- Design the mount that holds a small servo motor to a cast housing and lets a fitter tension its toothed belt.
- Datum: the motor shaft's axis, with x along the line to the driven pulley.
- Motor: 60 mm square flange, 6 mm thick; spigot 50 mm in diameter and 3 mm high; four 4.5 mm holes on a 70 mm circle, at 45° to x.
- Housing: a flat face parallel to the flange, with four M4 threads 11 mm deep at (±13, ±39). The mount lies between flange and face.
- Toward the driven pulley a wall stands 35 mm from the shaft.
- The shaft's position must adjust by at least 1.5 mm each way along x, with the motor fitted.
- Peak torque is 1.9 N m at a pulley radius of 31.8 mm.
- Indoors, under splashes; 400 a year.

The belt force is only 1.9/0.0318 = 60 N, so threads and access set the sizes, not strength. A flat plate of 5 mm mild steel takes the 3 mm spigot within its thickness. Its four M4 threads receive M4 × 10 screws through the 6 mm flange. These reach 4 mm into the plate and cannot touch the housing behind it.

The plate is 64 × 92 mm. The extra height puts the housing screws at 39 mm, beyond the motor's 30 mm half width. Their 7 mm heads clear the flange by 5.5 mm, so they can be loosened with the motor in place.

Four slots, 4.5 mm wide, let the plate slide 2 mm each way. At full travel its edge is 34 mm from the original shaft position, just short of the wall. The 50.3 mm hole centres the motor.

Laser cutting makes hole, slots and outline together; only the threads need another operation. Zinc plating follows.

The model, in OpenSCAD:

```openscad
// Roll motor plate.

$fn = 180;

CLEAR = 4.5;  // clearance hole of an M4 screw

// AC servo motor
spigot = 50;
pcd = 70;
screw = 4;

MOTOR_PLATE = 5;  // thickness of the plate
ROLL_PLATE_SCREWS = [[13, 39], [-13, 39], [-13, -39], [13, -39]];

size = [64, 92];
corner = 6;
slide = 2;
eps = 0.01;

module oblong(size, r) {
    offset(r) square([size.x - 2 * r, size.y - 2 * r], center = true);
}

module slot(d, travel) {
    hull()
        for (x = [-travel, travel])
            translate([x, 0]) circle(d = d);
}

module ring_of(pcd, count, start = 0) {
    for (k = [0 : count - 1])
        rotate(start + 360 * k / count) translate([pcd / 2, 0]) children();
}

module motor_plate() {
    difference() {
        linear_extrude(MOTOR_PLATE)
            difference() {
                oblong(size, corner);
                circle(r = spigot / 2 + 0.15);

                // The slots let the motor slide 2 each way, which tightens its belt.
                for (p = ROLL_PLATE_SCREWS)
                    translate(p) slot(CLEAR, slide);
            }

        // tapped holes
        ring_of(pcd, 4, 45)
            translate([0, 0, -eps]) cylinder(d = screw, h = MOTOR_PLATE + 2 * eps);
    }
}

motor_plate();
```
